We need the two sides of a field rover's welded tub, 24 pieces a year. Measure y forward from midway between the axles and z up from the ground; the outer faces lie 212 mm from the rover's centre plane.

- **Axle housings:** at y ±272, z 165, with a 52 mm pilot and four M5 screws on a 65 mm circle. Each wheel may push up with 1.2 kN, 71 mm outside the wall.
- **Belt tensioner:** an M8 screw 180 ahead on the right and 180 behind on the left, adjustable from z 192 to 222. Its 22 x 66 mm washer lies over the slot on the outside.
- **Belly pan:** 416 wide, underside at z 130, rising at 45 degrees from y ±369 to ±423. It is welded between the walls.
- **End covers:** 2 mm sheet, sloping up at 38 degrees from y ±426, z 252. M4 screws sit 32, 96 and 160 up the slope, 19 inside the outer face.
- **Deck rails:** on top at z 356, M5 at y ±60 and ±230, 18 inside.
- **Accessories:** M5 at y ±245, z 337.

Mud and rain reach the outside.

The wall carries the wheels and gives covers and rails something to screw to. Folded 5052 does both and welds to the pan, so I laser-cut 4 mm sheet and bend three flanges inward, 28 mm wide: one level for the rails, two at 38 degrees for the covers.

A wheel's 1.2 kN at 71 mm makes 85 N m. The housing screws sit 46 mm apart in height, so each of the two in tension takes about 0.9 kN, which an M5 bears easily. The pilot holes are 52.3 mm.

The M4 cover screws are tapped straight into the flanges, where 4 mm gives over five turns. The M5 screws of rails and accessories get clinch nuts, pressed in from the inner face.

The tensioner's slot is 9 mm wide with 30 mm of travel. With the screw at either end of it, the slot's far end lies 34.5 mm away and the washer reaches only 33, which leaves 1.5 mm open to mud; the washer must be 74 mm long instead of 66, and the wall has room for it. The drawing still lacks this washer. Everything else is symmetrical about the middle, so one piece serves both sides: turned end for end, its slot falls ahead on the right and behind on the left. The flanges stop short of each other and of the nose, so they bend freely, but that alone would leave four openings in each wall that let mud and rain into the tub: a wedge up to 8 mm wide and 9 mm high at each end of the level flange, and a gap of about 8 by 11 mm at the foot of each sloping one. Before the walls are painted, an aluminium filler is therefore welded into each, 9 mm deep from the outer face and flush with the flanges. The lower ones end at y ±423 like the pan, 1 mm short of the covers' upright noses.

CAD program (CadQuery, mm):

```python
"""Side wall. Lies in x (along the robot) and y (height); z points inward. Both sides take the same piece."""

import math
import cadquery as cq

HALF_WIDTH = 212  # over the side walls
WALL_T, WALL_R, WALL_FLANGE = 4, 5, 28
BELLY_Z, WALL_TOP = 130, 356
WALL_MOUNT = (245, 337)  # y, z of the threads for accessories, each closed by a screw
NOSE_Y = 426
KNEE_Z = 252
CHIN_Z = 182
SLOPE = 38
COVER_T = 2
COVER_SCREW_X, COVER_SCREW_S = 193, (32, 96, 160)  # s runs up the slope from the knee
RAIL_X = 194
RAIL_SCREW_Y = (60, 230)
WHEELBASE = 544
TYRE_D = 330
AXLE_Z = TYRE_D / 2
HOUSING_PILOT = 52
HOUSING_CIRCLE = 65
BELT_PITCH = 8
PULLEY_TEETH = 22
BELT_LENGTH = 1280
ROLLER_Y = 180
ROLLER_TRAVEL = (6, 24)
UPPER_SPANS = BELT_LENGTH - WHEELBASE - PULLEY_TEETH * BELT_PITCH
ROLLER_RISE = math.sqrt((UPPER_SPANS ** 2 - WHEELBASE ** 2) / 4 * (1 - (2 * ROLLER_Y / UPPER_SPANS) ** 2))
ROLLER_Z = AXLE_Z + ROLLER_RISE
CLEAR = {2: 2.4, 2.5: 2.9, 3: 3.4, 4: 4.5, 5: 5.5, 6: 6.6, 8: 9}
CLINCH = {3: (4.2, 6.3, 1.5), 4: (5.4, 7.9, 2), 5: (6.4, 8.7, 2)}
SIDES = (-1, 1)


def flange(a, b, t, r, height):
    """Bends a flange up from a web, along the edge a to b of its anticlockwise outline."""
    a, b = cq.Vector(*a), cq.Vector(*b)
    up = cq.Vector(0, 0, 1)
    out = (b - a).cross(up).normalized()
    across = cq.Plane(origin=(a + b) * 0.5, xDir=out, normal=out.cross(up))
    return (
        cq.Workplane(across)
        .moveTo(-r - t - 1, 0)
        .lineTo(-r - t, 0)
        .tangentArcPoint((0, r + t), relative=False)
        .lineTo(0, height)
        .lineTo(-t, height)
        .lineTo(-t, r + t)
        .tangentArcPoint((-r - t, t), relative=False)
        .lineTo(-r - t - 1, t)
        .close()
        .extrude((b - a).Length / 2, both=True)
    )


def slope(s, h=0):
    """y and z of the place that lies s up the front slope from the knee, and h above the cover."""
    c, n = math.cos(math.radians(SLOPE)), math.sin(math.radians(SLOPE))
    return NOSE_Y - s * c + h * n, KNEE_Z + s * n + h * c


def slope_at_y(y, h):
    return (slope(0, h)[0] - y) / math.cos(math.radians(SLOPE))


def slope_at_z(z, h):
    return (z - slope(0, h)[1]) / math.sin(math.radians(SLOPE))


SLOPE_UP = (-math.cos(math.radians(SLOPE)), math.sin(math.radians(SLOPE)), 0)
SLOPE_OUT = (math.sin(math.radians(SLOPE)), math.cos(math.radians(SLOPE)), 0)
WALL_MOUNTS = [(side * WALL_MOUNT[0], WALL_MOUNT[1]) for side in SIDES]

inset, chin = WALL_R + WALL_T, NOSE_Y - (CHIN_Z - BELLY_Z)
under = -COVER_T - inset
half = [(chin, BELLY_Z), (NOSE_Y, CHIN_Z), slope(slope_at_y(NOSE_Y, under), under), slope(slope_at_z(WALL_TOP - inset, under), under)]
crest = slope_at_z(WALL_TOP, -COVER_T)
low, high, top = slope(4, -COVER_T), slope(crest - 4, -COVER_T), slope(crest, -COVER_T)[0] - 4
filler_end = NOSE_Y - COVER_T - 1  # clear of the covers
fillers = [
    [slope(4, under), slope(slope_at_y(filler_end, under), under), slope(slope_at_y(filler_end, -COVER_T), -COVER_T), low],
    [(top, WALL_TOP - inset), slope(crest - 4, under), high, slope(crest, -COVER_T), (top, WALL_TOP)],
]

wall = cq.Workplane("XY").polyline(half + [(-y, z) for y, z in half[::-1]]).close().extrude(WALL_T)
wall = wall.union(flange((top, WALL_TOP), (-top, WALL_TOP), WALL_T, WALL_R, WALL_FLANGE))

cover_face = cq.Plane(origin=(*slope(0, -COVER_T), HALF_WIDTH - COVER_SCREW_X), xDir=SLOPE_UP, normal=SLOPE_OUT)
cover_holes = cq.Workplane(cover_face).pushPoints([(s, 0) for s in COVER_SCREW_S]).circle(4 / 2).extrude(-WALL_T)
cover_flange = flange(low, high, WALL_T, WALL_R, WALL_FLANGE).cut(cover_holes)
wall = wall.union(cover_flange).union(cover_flange.mirror("YZ"))

for points in fillers:  # welded in beside the flanges' ends, against mud and rain; drawn as one with the wall
    filler = cq.Workplane("XY").polyline(points).close().extrude(inset)
    wall = wall.union(filler).union(filler.mirror("YZ"))

for side in SIDES:
    wall = wall.cut(
        cq.Workplane("XY", origin=(side * WHEELBASE / 2, AXLE_Z, 0))
        .circle((HOUSING_PILOT + 0.3) / 2)
        .polarArray(HOUSING_CIRCLE / 2, 45, 360, 4)
        .circle(CLEAR[5] / 2)
        .extrude(WALL_T)
    )

# Holes for clinch nuts
wall = wall.cut(
    cq.Workplane("XZ", origin=(0, WALL_TOP, HALF_WIDTH - RAIL_X))
    .pushPoints([(side * y, 0) for side in SIDES for y in RAIL_SCREW_Y])
    .circle(CLINCH[5][0] / 2)
    .extrude(WALL_T)
)
wall = wall.cut(cq.Workplane("XY").pushPoints(WALL_MOUNTS).circle(CLINCH[5][0] / 2).extrude(WALL_T))

wall = wall.cut(
    cq.Workplane("XY")
    .center(-ROLLER_Y, ROLLER_Z + (ROLLER_TRAVEL[0] - ROLLER_TRAVEL[1]) / 2)
    .slot2D(sum(ROLLER_TRAVEL) + CLEAR[8], CLEAR[8], 90)  # belt tensioner
    .extrude(WALL_T)
)

result = wall
```
